Two of these brace the bracket of a steered drive wheel, one ahead of the axle and one behind; the yearly need is 300. Measured from the wheel's centre, a vertical plate 132 mm wide and 15 thick stands with its face 46 mm to the right. It hangs from a horizontal plate whose underside is 115 mm up and which reaches 72 mm to the left. The tyre is 150 mm across and 60 wide, with 6 mm shoulders. A reducer flange, 112 mm across and 8 thick, lies on the vertical plate, and a cable trough under the top plate reaches 44 mm fore and aft. The floor pushes up with 4.7 kN and sideways with up to 2 kN.

The corner between the two plates sees 4.7 kN × 53.5 mm plus 2 kN × 190 mm, about 630 N·m. The 15 mm plate alone has a section modulus of 4,950 mm³, so its weld would bear 127 MPa before any bump. A gusset at each side gives that corner depth.

Each is laser-cut from 8 mm S355 and welded along both plates, 90 mm under the top one and 87 mm down the other. They stand 52 to 60 mm from the axle's plane, outside the trough, where the tyre has already curved down.

The free edge follows the tyre. It slopes down from the far end, bends at a 20 mm radius and drops beside the shoulder, about 1.6 mm clear of it. The toe ends 28 mm above the wheel's centre. The reducer flange reaches only 21 mm there, but its rim passes 3 mm from the toe's inner corner, and a 5 mm weld bead would run under it. So the inner bead stops 10 mm above the toe, and none goes round the toe's end.

The model, in CadQuery:

```python
"""Bracket gusset, drawn flat: x runs right from the wheel's centre, y runs up from the floor, 75 below that centre, and z is the thickness."""

import cadquery as cq

DECK = 248
SLEW_H = 22
SLEW_RECESS = 2
GEAR_LAND = 2
GEAR_W = 22
SLEW_LOW = DECK + SLEW_RECESS - SLEW_H
GEAR_TOP = SLEW_LOW - GEAR_LAND
GEAR_LOW = GEAR_TOP - GEAR_W
BRACKET_X = 46
BRACKET_TOP_T = 14
GUSSET_T = 8
GUSSET_REACH = -44
GUSSET_KNEE = (26, 137)
GUSSET_TOE = (40, 103)

UNDER_BRACKET = GEAR_LOW - BRACKET_TOP_T

gusset = (
    cq.Workplane("XY")
    .polyline([
        (BRACKET_X, UNDER_BRACKET),
        (GUSSET_REACH, UNDER_BRACKET),
        (GUSSET_REACH, UNDER_BRACKET - GUSSET_T),
        GUSSET_KNEE,
        GUSSET_TOE,
        (BRACKET_X, GUSSET_TOE[1]),
    ])
    .close()
    .extrude(GUSSET_T)
    .edges(cq.selectors.NearestToPointSelector((*GUSSET_KNEE, GUSSET_T / 2)))
    .fillet(20)
)

result = gusset
```
